Pan and tilt of a robotic camera each turn on a pair of ball bearings, and this part holds one such pair. With two in each of 150 cameras, we need 300 a year.

Datum: the flat face of a 3 mm mounting plate, on the turning axis.
- Bearings: two, side by side, each 20 × 32 × 7 mm. The outer rings stand still.
- Plate: a 29 mm hole on the axis. M3 screws come through it on a 39 mm circle, at 45 degrees to its edges, and enter this part by up to 7 mm.
- Spindle: 20 mm in the bearings, with a 23 mm neck beyond them. Its flange begins 21 mm from the plate.
- The wall of the camera's shell begins about 20 mm from the plate. Its 48 mm round hole is for the spindle's 44 mm flange.

The worst load is tilt: a 0.6 kg barrel hangs 73 mm to one side of the bearings. Any play shows in the picture.

Play must be kept out, so both bearings sit in one bore, cut in a single setting. The housing is turned from 6061-T6 bar, then drilled and tapped in a jig.

The bore is 31.99 mm, a light press on the 32 mm rings, and 14 mm deep for two 7 mm bearings. A 2 mm lip with a 29 mm hole stops the outer rings at the far end and clears the spindle's neck. The mounting plate closes the near end, so no circlip is needed. The total height of 16 mm leaves 5 mm to the spindle's flange.

The housing ends about 4 mm short of the shell's wall, so it needn't pass through the hole there. An outside diameter of 46 mm leaves 2 mm of metal on both sides of the M3 threads.

The barrel's moment is 0.6 × 9.81 × 0.073 = 0.43 N m. Over the 7 mm between bearing centres that is about 61 N on each, which is little for this size.

The part in OpenSCAD (millimetres):

```openscad
// Bearing housing.

$fn = 192;
eps = 0.01;

HOUSING_D = 46;
HOUSING_H = 16;
HOUSING_PCD = 39;
M3_PITCH = 0.5;
BEARING_6804 = [20, 32, 7];

module circle_of(pcd, count = 4, start = 45) {
    for (k = [0 : count - 1])
        rotate([0, 0, start + k * 360 / count])
            translate([pcd / 2, 0, 0])
                children();
}

// Revolves (radius, z) corners about z.
module lathe(profile) {
    rotate_extrude()
        polygon(profile);
}

// A blind thread is drilled three pitches deeper than it is tapped.
function drilled_depth(depth, pitch) = depth + 3 * pitch;

module tapped(d, depth, pitch) {
    r = d / 2;
    core = (d - pitch) / 2;
    deep = drilled_depth(depth, pitch);
    lathe([
        [0, -eps], [r, -eps], [r, depth],
        [core, depth], [core, deep], [0, deep + 0.6 * core]
    ]);
}

HOUSING_SEAT = 2 * BEARING_6804[2];
HOUSING_R = (BEARING_6804[1] - 0.01) / 2;
HOUSING_INSIDE = [
    [HOUSING_R + 0.4, 0],
    [HOUSING_R, 0.4],
    [HOUSING_R, HOUSING_SEAT],
    [14.5, HOUSING_SEAT],
    [14.5, HOUSING_H]
];

module housing() {
    difference() {
        lathe(concat(HOUSING_INSIDE, [[HOUSING_D / 2, HOUSING_H], [HOUSING_D / 2, 0]]));
        circle_of(HOUSING_PCD)
            tapped(3, 7, M3_PITCH);
    }
}

housing();
```
